A robot hand needs a soft, grippy cover over its hard palm shell. 500 are needed a year. Datum: x from the palm's middle, z up from the wrist's underside, palm facing −y.
- It covers the front from z 17.5 up to a white rim at z 85 to 94, and lies flush with that rim; the shell beneath is set back 1.2 mm.
- The shell has five 2.4 mm holes at (x, z) = (−31, 81.3), (−14, 86), (5, 89), (27, 86.5) and (−12, 26), and four screw wells at (0, 53), (0, 77), (20.5, 53) and (9, 28.2).
- Front and back shells leave a 1 mm gap along the sides up to z 84.
- A touch film of 20 × 24 × 0.3 mm lies on the shell at (21, 70).
- The thumb's rubber boot, 33 mm across at its root, leaves the palm at x −25, z 51, leaning 16° outward. It is bonded to this cover, and the thumb swings through 90°.
- It must come off by hand to reach the shell's screws. Dry, dusty use.

The cover has to hold on while things are gripped, yet peel off without tools, so it can't be glued to the shell. I mould it in soft NBR, 1.2 mm thick to lie flush with the rim, and let it hold itself in three ways. A bead 1 mm wide and 0.7 mm deep tucks into the gap between the shells. Plugs 3 mm long close three of the screw wells and keep dirt out. The fourth well, at (0, 53), has no plug, since the mound's hollow runs over it; there the mound's own rubber is the cover. Five studs with 3.5 mm heads button through the 2.4 mm holes.

Over the touch film the rubber is thinned to 0.9 mm, so the film adds no bump.

Round the thumb the skin rises into a mound that takes the boot's root. It gives the bond an overlap, and can lean over when the thumb swings far out.

It is pressed in a mould parted on the rim. Bead, studs and mound are undercut, but rubber this soft strips off the core. The cavity can't simply lift off, though: on the thumb's side the mound leans about 5 mm out over its foot, and the core's steel stands behind only 1.2 mm of rubber. There the mould needs a slide that draws toward −x.

The part in FreeCAD (millimetres):

```python
"""Palm skin. Its bead is tucked in between the shells, its plugs into the screws' wells, and its studs are buttoned through the palm shell. No glue holds it."""

import math

import FreeCAD as App
import Part
from FreeCAD import Vector

PITCH = 20.5
SWING_AT = (-PITCH, -10)  # the thumb's upright axis
THUMB_Z = 58.5  # height of the thumb's bend axis
THUMB_OFFSET = 15  # swing axis to bend axis
SWING_POSE, BEND_POSE = 16, 3
WRIST_X = 1.5
DRAFT = 1.5
MOUND = [(-18, -34, 14, -17, 24, 2, 2), (-13, -28.6, 16.6, -17.5, 26.5, 2, 2), (-9, -24, 17.5, -15.5, 27.5, 2, 2), (-5, -20.3, 17.8, -12.5, 26.8, 2, 2),
         (-1, -18.3, 17.9, -10.5, 25.8, 2, 2), (3.6, -17.7, 17.7, -10, 25.4, 2.1, 2.1)]
PALM = [(17.5, -19, 22, -20.5, 20.5, 2, 2), (21, -23.5, 25.8, -20.9, 20.8, 2.1, 2.1), (26, -28.3, 30.2, -21.4, 21.2, 2.25, 2.25),
        (33, -33.6, 34.8, -21.9, 21.6, 2.45, 2.45), (41, -37.6, 38.2, -22.2, 22, 2.6, 2.7), (50, -39.8, 40.2, -22, 22.2, 2.7, 2.9),
        (62, -40.7, 41, -20.8, 22.2, 2.8, 3.1), (75, -41.1, 41.2, -18.8, 21.8, 3, 3.4), (84, -41.3, 41.3, -17.2, 21.5, 3.2, 3.7),
        (91, -41.3, 41.3, -15.8, 22.7, 3.4, 4.3), (96, -41.3, 41.3, -14.6, 21.3, 3.6, 4.6), (100, -41.3, 41.3, -13.2, 17.3, 3.8, 5),
        (104, -41.2, 41.2, -10.5, 13.8, 4, 6.5), (108, -41.1, 41.1, -6.6, 12.7, 4, 7.5), (115, -41, 41, -3.6, 12.3, 4, 8)]
SKIN_T = 1.2
PALM_SENSOR_T = 0.3
BEAD, BEAD_W, BEAD_TOP, PLUG_L = 0.7, 1, 84, 3  # the skin's bead along the parting, and its plugs in the screws' wells
STUDS = [(-31, 81.3, -11), (-14, 86, -13), (5, 89, -12.4), (27, 86.5, -11.6), (-12, 26, -15.6)]  # they button the skin to the palm shell: x, z, y of the boss's end
STUD_D = 2.4
STUD_HEAD = 3.5
STUD_TIP = 1.6
SKIN_EDGE = [(-45, 85), (-30, 87), (-15, 91), (-3, 94.2), (5, 94.4), (18, 92.6), (32, 91), (45, 91)]
PALM_SENSOR = (21, 70, 20, 24)  # x, z, width, height
CONTROL_Y = -3
TOE_Y = -10.5
BOARD_T = 1
BOSSES = [(PITCH, 77), (0, 53), (0, 77), (PITCH, 53)]  # the first holds the controller alone, the others the palm shell too
FOOT_BOSS = (WRIST_X + 7.5, 28.2)


def spline(points, start, end):
    """A smooth cubic edge through points at parameters 0, 1, 2..., with the given derivatives at its ends."""
    n = len(points) - 1
    factors, rests = [0.0], [start]
    for i in range(1, n):
        f = 1 / (4 - factors[-1])
        rests.append(((points[i + 1] - points[i - 1]) * 3 - rests[-1]) * f)
        factors.append(f)
    slopes = [end]
    for f, rest in zip(factors[::-1], rests[::-1]):
        slopes.append(rest - slopes[-1] * f)
    third = [s * (1 / 3) for s in slopes[::-1]]
    poles = [points[0], points[0] + third[0]]
    poles += [(points[i] + third[i]) * 2 - (points[i + 1] - third[i + 1]) for i in range(1, n)]
    poles += [points[n] - third[n], points[n]]
    curve = Part.BSplineCurve()
    curve.buildFromPolesMultsKnots(poles, [4] + [1] * (n - 1) + [4], [float(i) for i in range(n + 1)], False, 3)
    return curve.toShape()


def section(z, x0, x1, y0, y1, n0, n1, mid, side, spans):
    """The outline at height z: two arches that lean in by the draft from the widest line at y = mid; side keeps one of them."""
    x, half, edges = (x0 + x1) / 2, (x1 - x0) / 2, []
    for way, high, power in ((-1, y0 - mid, n0), (1, y1 - mid, n1)):
        if side and way != side:
            continue
        lean, fine = min(math.tan(math.radians(1.5 * DRAFT)) * abs(high), 0.6 * half), []
        for k in range(401):
            t = k * math.pi / 400
            rise = math.sin(t) ** (2 / power) if 0 < k < 400 else 0
            u = x + (half - lean * rise) * math.copysign(abs(math.cos(t)) ** (2 / power), math.cos(t))
            fine.append(Vector(u, mid + high * rise, z))
        run = [0]
        for a, b in zip(fine, fine[1:]):
            run.append(run[-1] + (b - a).Length)
        points, i = [fine[0]], 0
        for k in range(1, spans):
            s = run[-1] * k / spans
            while run[i + 1] <= s:
                i += 1
            points.append(fine[i] + (fine[i + 1] - fine[i]) * ((s - run[i]) / (run[i + 1] - run[i])))
        points.append(fine[-1])
        start, end = [Vector(-lean, k * high, 0).normalize() * (run[-1] / spans) for k in (1, -1)]
        edges.append(spline(points, start, end))
    if side:
        edges.append(Part.LineSegment(Vector(x0, mid, z), Vector(x1, mid, z)).toShape())
    return Part.Wire(edges)


def even(rows, count):
    """Rows at even steps, on curves that pass through the given ones and never overshoot them."""
    steps = [math.hypot(b[0] - a[0], max(abs(v - u) for u, v in zip(a[1:5], b[1:5]))) for a, b in zip(rows, rows[1:])]
    rates = [[(v - u) / h for u, v in zip(a, b)] for a, b, h in zip(rows, rows[1:], steps)]
    slopes = [rates[0], *([2 * p * q / (p + q) if p * q > 0 else 0 for p, q in zip(a, b)] for a, b in zip(rates, rates[1:])), rates[-1]]
    out = []
    for i in range(count):
        s, k = i * sum(steps) / (count - 1), 0
        while k < len(steps) - 1 and s > steps[k]:
            s, k = s - steps[k], k + 1
        t, h = s / steps[k], steps[k]
        out.append([(1 + 2 * t) * (1 - t) ** 2 * a + t * (1 - t) ** 2 * h * p + t * t * (3 - 2 * t) * b + t * t * (t - 1) * h * q
                    for a, b, p, q in zip(rows[k], rows[k + 1], slopes[k], slopes[k + 1])])
    return out


def body(rows, wall=0, side=0, mid=0, past=(0, 0), spans=12, count=16):
    """A smooth solid along Z through rows. wall: the room that far inside it; past: it runs on beyond its ends."""
    near = [(rows[max(k - 1, 0)], rows[min(k + 1, len(rows) - 1)]) for k in range(len(rows))]
    rows = [(r[0], *(r[i] + wall * math.hypot(1, (b[i] - a[i]) / (b[0] - a[0])) * (1 if i % 2 else -1) for i in range(1, 5)), *r[5:]) for r, (a, b) in zip(rows, near)]
    for end, inner, more in ((0, 1, -past[0]), (-1, -2, past[1])):
        k = more / (rows[end][0] - rows[inner][0])
        rows[end] = (*(v + k * (v - u) for u, v in zip(rows[inner][:5], rows[end][:5])), *rows[end][5:])
    return Part.makeLoft([section(*r, mid, side, spans) for r in even(rows, count)], True, False, False, 8)


THUMB_MID = 7.75
CARRIER = (App.Placement(Vector(*SWING_AT, THUMB_Z), App.Rotation(Vector(0, 0, 1), -SWING_POSE))
           * App.Placement(Vector(0, -THUMB_OFFSET, 0), App.Rotation(Vector(-1, 0, 0), Vector(0, 0, -1), Vector(0, -1, 0), "ZXY")))
THUMB = CARRIER * App.Placement(Vector(0, 0, 0), App.Rotation(Vector(1, 0, 0), BEND_POSE))
SHELL_BOSSES = [*((x, z, CONTROL_Y - BOARD_T) for x, z in BOSSES[1:]), (*FOOT_BOSS, TOE_Y)]


def palm_form(wall=0):
    """The front of the palm, or the room so far inside it; it runs half a millimetre past the parting."""
    return body(PALM, wall, side=-1, mid=0.5, past=(1, 1) if wall else (0, 0), spans=20, count=30)


def rim_zone():
    """The space above a smooth line across the palm, rising by the draft towards the front."""
    points = [Vector(x, 1, z - 0.4) for x, z in SKIN_EDGE]
    curve = Part.BSplineCurve()
    curve.interpolate(points)
    top = Part.makePolygon([points[-1], Vector(points[-1].x, 1, 124.6), Vector(points[0].x, 1, 124.6), points[0]])
    face = Part.Face(Part.Wire([curve.toShape(), *top.Edges]))
    return face.extrude(Vector(0, -26, 26 * math.tan(math.radians(DRAFT))))


def bead_zone():
    """Here the palm shell stops short of the parting, and the skin's bead lies in the gap."""
    return Part.makeBox(120, BEAD_W + 2, BEAD_TOP, Vector(-60, -BEAD_W, 0))


def sensor_patch(grow=0):
    x, z, w, h = PALM_SENSOR
    patch = Part.makeBox(w + 2 * grow, 25, h + 2 * grow, Vector(x - w / 2 - grow, -30, z - h / 2 - grow))
    return patch.makeFillet(3, [e for e in patch.Edges if e.BoundBox.YLength > 1])


def stud(x, y, z):
    """A body of revolution along Y through corners (radius, y)."""
    stem, head = STUD_D / 2, STUD_HEAD / 2
    corners = [(0, -10), (stem, -10), (stem, 0), (head, 0), (head, 0.4), (stem - 0.3, STUD_TIP), (0, STUD_TIP), (0, -10)]
    profile = Part.Face(Part.makePolygon([Vector(x + r, y + v, z) for r, v in corners]))
    return profile.revolve(Vector(x, y, z), Vector(0, 1, 0), 360)


def skin_outside():
    mound = body(MOUND, mid=THUMB_MID, count=10).transformed(THUMB.toMatrix())
    return palm_form().cut(rim_zone()).fuse(mound).removeSplitter()


def skin_rooms():
    core = palm_form(SKIN_T + PLUG_L)
    plugs = [Part.makeCone(5.4 / 2, 4.9 / 2, 21, Vector(x, y - 21, z), Vector(0, 1, 0)).cut(core) for x, z, y in SHELL_BOSSES]
    studs = [stud(x, y, z) for x, z, y in STUDS]
    return [palm_form(SKIN_T).cut([bead_zone(), *plugs, *studs]),
            palm_form(SKIN_T + BEAD).common(Part.makeBox(120, 2 * BEAD_W + 2, BEAD_TOP + 1, Vector(-60, -2 * BEAD_W, 0))),
            body(MOUND, SKIN_T, mid=THUMB_MID, past=(-1, 1), count=10).transformed(THUMB.toMatrix()),
            palm_form(SKIN_T - PALM_SENSOR_T).common(sensor_patch(0.5))]


skin = skin_outside()
for room in skin_rooms():
    skin = skin.cut(room)
skin = skin.cut(Part.makeBox(400, 200, 400, Vector(-200, 0, -200)))

result = skin.removeSplitter()
Part.show(result)
```
